- Closes a battery case from above, and leads its power up into the housing overhead.
- Datum: x forward, y left; z 0 is the case's rim.
- Rim: nylon wall 3.5 mm wide, its outer corners 8 mm round behind and 4.5 mm in front; a flange level with it reaches 6 mm further out. Ring line 55 x 58.5 mm, centred at x -20.75; 1.5 mm cord. The space inside is 51.5 x 55 mm.
- Six M2 screws come up from the case at (11.5, ±14), (-53, ±11) and (-51.3, ±28). Four more pass through into the housing at (3, ±34) and (-19.5, ±34).
- Two 3 mm guide pins stand up at (-8, ±33.8).
- Plug tube at (-37, 19): 10.9 mm across, its tail 5.8 mm below the top face, with a ring 3.6 mm below it. Its collar, 12.8 mm across and 1 mm thick, must lie sunk.
- Neighbours leave x -56.5 to 15, and y ±37.5.
- Wet on top, 0.6 MPa. 120 a year.

The ring needs a flat, stiff face, and the screws from below need a thread, so the cover is milled aluminium, anodised. It is 3 mm thick. Taken as clamped over the whole 51.5 x 55 mm opening, 0.34 x 0.6 x 51.5² / 3² gives some 60 MPa, little over a fifth of the yield. Even if all that bending reached the ring's groove, where 1.85 mm is left, it would be 158 MPa, still well under the yield. The 3 mm also give the M2 threads seven turns.

The plug tube's ring lies 3.6 mm below the top, deeper than the plate. Rather than thicken everything, I add a boss 15 mm across underneath, for 6 mm in all. A recess 1.1 mm deep sinks the collar.

The groove underneath is 2 mm wide and 1.15 mm deep. On the brief's ring line, along the middle of the case's wall, it would turn too sharply at the two front corners: its inner edge would have a radius of 1.75 mm there, and a 1.5 mm cord needs at least three times its thickness, 4.5 mm, to lie flat and seal. Rounded that much on the same line, the groove would run 0.4 mm out over the case's opening. So I depart from the brief's line and lay the ring 1 mm further out, on 57 x 60.5 mm, with 4.5 mm at the groove's inner edge in the front corners. The groove then reaches 0.25 mm over the case's flange, which is level with the wall. That leaves 1 mm of rim inside the groove at those corners, and 1 mm between the groove and the pins' holes. The line is 2% longer than the brief's, and a ring made for that one stretches to it. The guide pins are pressed into 2.98 mm holes. Six holes are tapped M2 and four are 2.5 mm clear. The outline ends at x -56 and 14.5 and at y ±37, just inside the neighbours.

The model, in CadQuery:

```python
"""Battery cover."""

import math
import cadquery as cq

WALL = 3.5
COVER_T = 6
GROOVE_W = 2
GROOVE_DEEP = 1.15
CORD = 1.5
CASE_SEAL = 1 - WALL / 2  # the ring's line lies 1 mm outside the middle of the case's wall
LEAD_IN = 0.4
LEAD_IN_ANGLE = 30
LEAD_IN_DEEP = LEAD_IN / math.tan(math.radians(LEAD_IN_ANGLE))
CASE_GUIDE = (-8, 33.8)
PORT_D = 11
COLLAR_D = 13.5
COLLAR_H = 1.1
PORT_BOSS_D = 15
PIVOT_SEAT_D = 2.98
FLOOR_PORT = (-37, 19)
CASE_X = (-50, 8.5)
CASE_Y = 31
CASE_R = (8, 4.5)
CASE_COVER_T = 3
CASE_SCREWS = [(11.5, 14), (-53, 11), (-51.3, 28)]
CASE_TIES = [(3, 34), (-19.5, 34)]
CLEAR = 2.5


def abreast(half):
    """The points and their mirror images across the second coordinate."""
    return [*half, *((x, -y) for x, y in reversed(half))]


def case_plate(radii, by, height):
    """A plate on the case's plan, with every side moved outward; radii are those of the plan's left and right corners."""
    return (
        cq.Workplane("XY")
        .moveTo(sum(CASE_X) / 2, 0)
        .rect(CASE_X[1] - CASE_X[0] + 2 * by, 2 * (CASE_Y + by))
        .extrude(height)
        .edges("|Z and <X")
        .fillet(radii[0] + by)
        .edges("|Z and >X")
        .fillet(radii[1] + by)
    )


# The groove's inner edge turns no tighter than three times the cord
SEAL_R = [max(r, 3 * CORD + GROOVE_W / 2 - CASE_SEAL) for r in CASE_R]


def plug_port():
    """The room for a port tube's tail and collar, with a lead-in at the mouth of the bore."""
    seat = CASE_COVER_T - COLLAR_H
    bottom = CASE_COVER_T - COVER_T
    return (
        cq.Workplane("XZ")
        .polyline([
            (0, bottom),
            (PORT_D / 2, bottom),
            (PORT_D / 2, seat - LEAD_IN_DEEP),
            (PORT_D / 2 + LEAD_IN, seat),
            (COLLAR_D / 2, seat),
            (COLLAR_D / 2, CASE_COVER_T),
            (0, CASE_COVER_T),
        ])
        .close()
        .revolve(360, (0, 0, 0), (0, 1, 0))
        .translate((*FLOOR_PORT, 0))
    )


def make_battery_cover():
    groove = case_plate(SEAL_R, CASE_SEAL + GROOVE_W / 2, GROOVE_DEEP).cut(
        case_plate(SEAL_R, CASE_SEAL - GROOVE_W / 2, GROOVE_DEEP)
    )
    return (
        case_plate((CASE_R[0] + 2, CASE_R[1]), 6, CASE_COVER_T)
        .pushPoints([FLOOR_PORT])
        .circle(PORT_BOSS_D / 2)
        .extrude(CASE_COVER_T - COVER_T)
        .cut(groove)
        .pushPoints(abreast(CASE_SCREWS))
        .circle(2 / 2)  # M2
        .cutBlind(CASE_COVER_T)
        .pushPoints(abreast(CASE_TIES))
        .circle(CLEAR / 2)
        .cutBlind(CASE_COVER_T)
        .pushPoints(abreast([CASE_GUIDE]))
        .circle(PIVOT_SEAT_D / 2)
        .cutBlind(CASE_COVER_T)
        .cut(plug_port())
    )


result = make_battery_cover()
```
